At the back of a small driverless vehicle, a touch-sensitive strip is stuck on a thin plastic apron. Behind the apron runs a steel bar. This piece fills the space between them, so that a push on the strip reaches the bar.

- Bar: round, 20 across, its middle 195 above the floor. It is straight for 305 each side of the vehicle's centre line.
- Apron's inner face, measured back from the bar's rearmost line: about 4.5 at the centre, 6 at 150 out, 14 at 230 and 32 at 305.
- Strip: from 192 to 214 above the floor, and 540 each side of the centre line. It switches after 2 mm of travel, so its backing must be firm.
- Load: 250 N on any 50 mm of width.
- The apron comes off rearwards and the bar stays.
- Splash water and road dirt. 60 a year.

The gap varies from 4.5 to 32 mm across the vehicle but only by 2 to 4 over the pad's height, so a flat profile cut from sheet is enough. Stiff foam 20 thick is laser-cut in plan: one long edge is straight and lies on the bar, and the other follows the apron's curve at mid-height. The apron's depth is measured square to the skin. An edge taken from a plain level of the program's `body` function would fall short of the apron by 0.8 mm at 152 out, 1.8 at 203, 2.7 at 254 and 1.6 at 305, and the backing could give by more than the strip's 2 mm of travel. Corners 13 mm apart keep the edge within 0.1 of the curve.

The apron leans back towards the top. The pad's lower edge gives way to it, as the round bar leaves room there. At the upper edge 0.8 mm stays open at the centre and 1.6 at the ends, so the pad is bonded with a gap-filling adhesive that closes this wedge.

The sheet's thickness becomes the pad's height, from 185 to 205. It equals the bar's diameter and backs most of the strip. A push of 250 N on 50 × 20 mm is 0.25 MPa at the apron, and more where the foam meets the round bar, so it must be firm.

The pad is 610 long and stops where the bar begins to bend. From there out to 540 the strip has only the apron behind it, and its switching must be tried there too. It is bonded to the apron and only touches the bar, so it comes away with the apron.

CAD program (CadQuery, mm):

```python
"""Rear bumper pad.

X runs forward from midway between the axles, and Y to the left from the centre line.
The pad's underside is at Z = 0, which lies 185 above the floor; the body's own heights are from the floor.
"""

import math
import cadquery as cq

AXLE_X = 675
AXLE_Z = 230
TYRE_D = 460
WALL = 4
LENS_T = 3
BOND = 0.18
ROOF_Z = 1100
CABIN = [
    (20, -860, 860, 452, 12, 9), (110, -885, 900, 476, 12, 9), (178, -900, 936, 498, 12, 9), (196, -902, 942, 498, 12, 9),
    (212, -903, 943, 474, 12, 9), (250, -904, 940, 478, 12, 9), (340, -890, 916, 494, 11, 10), (440, -868, 864, 502, 10, 11),
    (540, -832, 806, 496, 10, 8.5), (650, -762, 744, 482, 11, 6.3), (715, -706, 712, 471, 12, 5.6), (742, -678, 698, 466, 12, 5.4),
    (768, -720, 682, 462, 13, 5.3), (784, -720, 673, 460, 13, 5.2), (860, -716, 630, 449, 13, 4.7), (900, -708, 616, 441, 13, 4.4),
    (950, -658, 613, 429, 12, 4), (990, -610, 610, 413, 10.5, 3.6), (1010, -586, 606, 401, 9, 3.4), (1032, -556, 570, 383, 8, 3.4), (1062, -508, 514, 350, 7, 3.5),
    (1090, -446, 440, 302, 6, 3.7), (ROOF_Z, -318, 340, 264, 4.4, 4.4)]
CABIN_ROUND = (3.8, 2.3)  # how flat tail and nose are across
FRONT_WING = [(-90, 285, 200), (-25, 298, 200), (0, 308, 195), (25, 303, 190), (50, 311, 180), (75, 349, 180), (100, 374, 190), (125, 360, 200), (150, 320, 200), (180, 288, 200), (215, 275, 200), (270, 270, 200)]
REAR_WING = [(-90, 250, 200), (-25, 262, 200), (0, 274, 200), (25, 288, 180), (50, 334, 160), (72, 350, 160), (100, 368, 170), (125, 354, 190), (150, 316, 200), (180, 286, 200), (215, 275, 200), (270, 270, 200)]
WING_ROOT, WING_CREST_Y, WING_Y, WING_FULL, WING_BLEND = 190, 430, 568, 2.1, 80
LIP_Y, LIP_BLEND, LIP_DRAFT = 554, 12, 5
BUMPER_TUBE, BUMPER_BAR_Z = (20, 2, 40), 195  # diameter, wall and bend radius of the front and rear bars; height of their middle
BUMPER_BARS = {1: (790, 895, 270), -1: (760, 880, 345)}  # front (1) and rear (-1): x where a bar joins the frame, x of its straight run across the vehicle, y of its legs


def faired(rows):
    """A fair curve guided by the rows, as a function of their first column."""
    for _ in range(6):
        rows = [rows[0], *(tuple(u + (v - u) * t for u, v in zip(a, b)) for a, b in zip(rows, rows[1:]) for t in (0.25, 0.75)), rows[-1]]
    keys = [r[0] for r in rows]

    def at(key):
        k = min(max(sum(other <= key for other in keys), 1), len(keys) - 1)
        t = (key - keys[k - 1]) / (keys[k] - keys[k - 1])
        return [u + (v - u) * t for u, v in zip(rows[k - 1][1:], rows[k][1:])]
    return at


cabin_lines, front_crest, rear_crest = map(faired, (CABIN, FRONT_WING, REAR_WING))


def blend(a, b, radius):
    """The nearer of two surfaces, with a fillet between them."""
    return min(a, b) - max(radius - abs(a - b), 0) ** 3 / (6 * radius ** 2)


def off_waterline(x, y, line, across):
    tail, nose, half, *square = line
    reach, p, q = (nose, square[1], across[1]) if x > 0 else (tail, square[0], across[0])
    u, v = max(x / reach, 1e-6), max(abs(y) / half, 1e-6)
    level = u ** p + v ** q
    return level * math.log(level) / math.hypot(p * u ** (p - 1) / reach, q * v ** (q - 1) / half)


def cabin(x, y, z):
    return max(off_waterline(x, y, cabin_lines(min(z, ROOF_Z)), CABIN_ROUND), z - ROOF_Z)


def body(x, y, z):
    """Roughly how far a point lies outside the body: the cabin, blended into the four wings, with a flat lip at the arches. Near the wings it reads up to a quarter short."""
    along, up, out = abs(x) - AXLE_X, z - AXLE_Z, abs(y) - WING_CREST_Y
    crest, inboard = (front_crest if x > 0 else rear_crest)((math.degrees(math.atan2(up, along)) + 90) % 360 - 90)
    u = max(math.hypot(along, up) - WING_ROOT, 0) / (crest - WING_ROOT)
    v = out / (WING_Y - WING_CREST_Y) if out > 0 else -out / inboard
    wing = ((u ** WING_FULL + v ** WING_FULL) ** (1 / WING_FULL) - 1) * (crest - WING_ROOT)
    lip = LIP_Y - min(math.hypot(along, up) - TYRE_D / 2, 200) * math.tan(math.radians(LIP_DRAFT))
    return -blend(-blend(cabin(x, y, z), wing, WING_BLEND), lip - abs(y), LIP_BLEND)


def meet(form, start, way, reach=1200):
    """Where a line from inside the form comes out of it."""
    (x, y, z), (a, b, c), near, far = start, cq.Vector(way).normalized().toTuple(), 0, reach
    for _ in range(22):
        t = (near + far) / 2
        near, far = (t, far) if form(x + a * t, y + b * t, z + c * t) <= 0 else (near, t)
    return cq.Vector(x + a * t, y + b * t, z + c * t)


def normal(form, p):
    x, y, z, e = *p.toTuple(), 0.05
    return cq.Vector(form(x + e, y, z) - form(x - e, y, z), form(x, y + e, z) - form(x, y - e, z), form(x, y, z + e) - form(x, y, z - e)).normalized()


def steps(first, last, count):
    return [first + (last - first) * k / count for k in range(count + 1)]


GLAZED = (WALL + BOND, WALL + BOND + LENS_T)  # depths of what is bonded behind a panel

end = -1

(d, _, radius), (_, x, y) = BUMPER_TUBE, BUMPER_BARS[end]
skin = [meet(body, (end * AXLE_X, v, BUMPER_BAR_Z), (end, 0, 0)) for v in steps(radius - y, y - radius, 48)]
face = [(p.x - GLAZED[1] / normal(body, p).x, p.y) for p in skin]  # the apron's inner face, its depth measured square to the skin

result = (
    cq.Workplane("XY")
    .polyline([*face, (end * (x + d / 2), y - radius), (end * (x + d / 2), radius - y)])
    .close()
    .extrude(d)
)
```
